- Guides the locking pin of a robot joint's brake and takes the blow when the pin stops a spinning star.
- Sits in a plate of 7075 aluminium, 5.5 mm thick. Datum: the plate's face toward the star.
- From the plate's other face an M6 × 0.5 solenoid thread is cut on the same axis, down to 3.25 mm from the datum. The solenoid's nose reaches down to 4.0 mm.
- Pin: hardened and ground, 3.96 mm, slides 2 mm with very little force behind it.
- Blow: 1.5 kN sideways on the pin, 1.25 mm in front of the datum face.
- Runs dry. Six in each arm, 12,000 a year.

The blow should end in the plate and never reach the solenoid, so the guide sits right at the star's side.

Its bore is ground to 4.00 mm. Pressing the bush in closes it by about 0.01 mm, which leaves the pin about 0.03 mm of play, enough to slide. Outside it is 5.53 mm, pressed with 0.03 mm into a 5.5 mm seat. That is also the core of the M6 × 0.5 thread, so one hole serves both. The length of 3.6 mm stops 0.4 mm short of the solenoid's nose.

The wall is only about 0.75 mm, so I use 100Cr6, hardened right through, instead of a case-hardened steel. It is turned, then ground inside and out. Small chamfers lead it into the plate.

About 3.05 mm of its length bears on the aluminium. The blow tilts it and puts some 610 MPa on the edge of the seat, which may bed in there. That has to be tried.

The part in build123d (millimetres):

```python
"""Brake bush. Hardened and ground; it takes the blow off the pin, so that none reaches the solenoid."""

from build123d import *

BUSH_PRESS = 0.03
CORE_ROUND = 2
BRAKE_PIN = (4, 6)
BRAKE_BUSH = (5.5, 3.6)


def turned(outside, inside=None, mode=Mode.ADD, on=Plane.XY, rounded=None):
    """Revolves the section between two lines of (radius, level), both rising, about the plane's normal; rounded: a cast corner."""
    inside = inside or [(0, outside[0][1]), (0, outside[-1][1])]
    with BuildSketch(Plane(on.location * Plane.XZ.location)) as section:
        Polygon(*outside, *inside[::-1], align=None)
        if rounded:
            fillet(section.vertices().sort_by_distance((*rounded, 0))[0], CORE_ROUND)
    revolve(section.sketch, Axis(on.origin, on.z_dir), mode=mode)


def stepped(start, *steps, lead=(0, 0)):
    """A line of (radius, level) through steps of (diameter, level of its end); lead: end chamfers, negative in a bore."""
    line = []
    for d, end in steps:
        line += [(d / 2, start), (d / 2, end)]
        start = end
    (r0, z0), (r1, z1) = line[0], line[-1]
    first = [(r0 - lead[0], z0), (r0, z0 + abs(lead[0]))] if lead[0] else line[:1]
    last = [(r1, z1 - abs(lead[1])), (r1 - lead[1], z1)] if lead[1] else line[-1:]
    return first + line[1:-1] + last


def brake_bush_lines(stock=0):
    outside, length = BRAKE_BUSH
    return stepped(0, (outside + BUSH_PRESS + 2 * stock, length), lead=(0.2 + stock, 0.2 + stock)), stepped(0, (BRAKE_PIN[0] - 2 * stock, length))


with BuildPart() as bush:
    turned(*brake_bush_lines())

result = bush.part
```
